A walk-on deck of about 250 kg rests on the top edges of a machine's two side plates and must be held down at six points, three along each side. Measured from the side plate's outer face, each fixing screw stands 29 mm out; it is an M10, put in from below, and goes up into a threaded pad of 36 x 30 mm under the deck. The pad's lower face is 15 mm below the side plate's top edge. On the tighter side a skirt hangs from the deck 64 mm out from the side plate and passes this part as the deck is fitted. The skirt is 344 mm deep and 1,700 mm long, and a lip at its foot leans in to 19 mm from the side plate. The deck is therefore slid in from the front, 35 mm above its seat, with the lip well below this part, and then set down. The screws stand 100, 850 and 1,600 mm from the skirt's front end. Someone stepping on the deck's overhanging edge can pull upward with up to 1 kN at one point. Yearly need: 120.

The deck's weight goes straight into the side plates, so this part only has to resist lifting. It is a flat lug of 12 mm S355, laser-cut and welded to the side plate with its top face against the pad.

It reaches 47 mm out, which leaves 17 mm to the nearer skirt as the deck goes on. The lug tapers from 70 mm at the weld to 50 mm at the tip, because the bending is greatest at the root. There, 1 kN × 29 mm on a section of 70 x 12 mm gives 17 MPa.

The hole is 12 mm for an M10 screw. That is 1 mm more than the usual clearance, since six welded lugs have to meet six welded pads. The outer corners are rounded by 8 mm, so they don't catch a hand reaching under the deck for the screws.

The middle screw on the tighter side can't be reached that way: it lies 850 mm from either end of a gap only 64 mm wide. The skirt's designer is therefore asked for a window in front of this lug, 120 mm wide and 100 mm high, with its upper edge level with the lug's underside, 27 mm below the side plate's top edge. The screw and its key then go in from the side, and the key has room for more than the 60° it needs at each turn. Without the window, only five of the six screws can be fitted. The lug is the same at all six points.

The model, in build123d:

```python
"""Deck lug.

x runs outward from the machine's middle, so the side plate's outer face lies at x = 645; z runs up from the lug's lower face.
"""

from build123d import *

UP = (0, 0, 1)
CLEAR = {4: 4.5, 5: 5.5, 6: 6.6, 8: 9, 10: 11, 12: 13.5, 14: 15.5, 16: 17.5, 20: 22, 24: 25}  # ISO 273
BOGIE_HALF = 620
SIDE_T = 25
DECK_SCREW_X = 674
DECK_LUG_T = 12


def outline(*points):
    """A closed outline through corners (x, y), or (x, y, radius) where they are rounded."""
    with BuildSketch() as sketch:
        with BuildLine():
            Polyline(*[p[:2] for p in points], close=True)
        make_face()
        for x, y, radius in (p for p in points if len(p) == 3 and p[2]):
            fillet(sketch.vertices().sort_by_distance((x, y, 0))[0], radius)
    return sketch.sketch


def holes(points, d):
    with Locations(*points):
        Hole(d / 2)


def plate(sketch, t, *drilled):
    """A flat piece with sets of holes (points, diameter)."""
    with BuildPart() as piece:
        extrude(sketch, t, UP)
        for points, d in drilled:
            holes(points, d)
    return piece.part


root = BOGIE_HALF + SIDE_T

result = plate(outline((root, -35), (DECK_SCREW_X + 18, -25, 8), (DECK_SCREW_X + 18, 25, 8), (root, 35)), DECK_LUG_T, ([(DECK_SCREW_X, 0)], CLEAR[10] + 1))
```
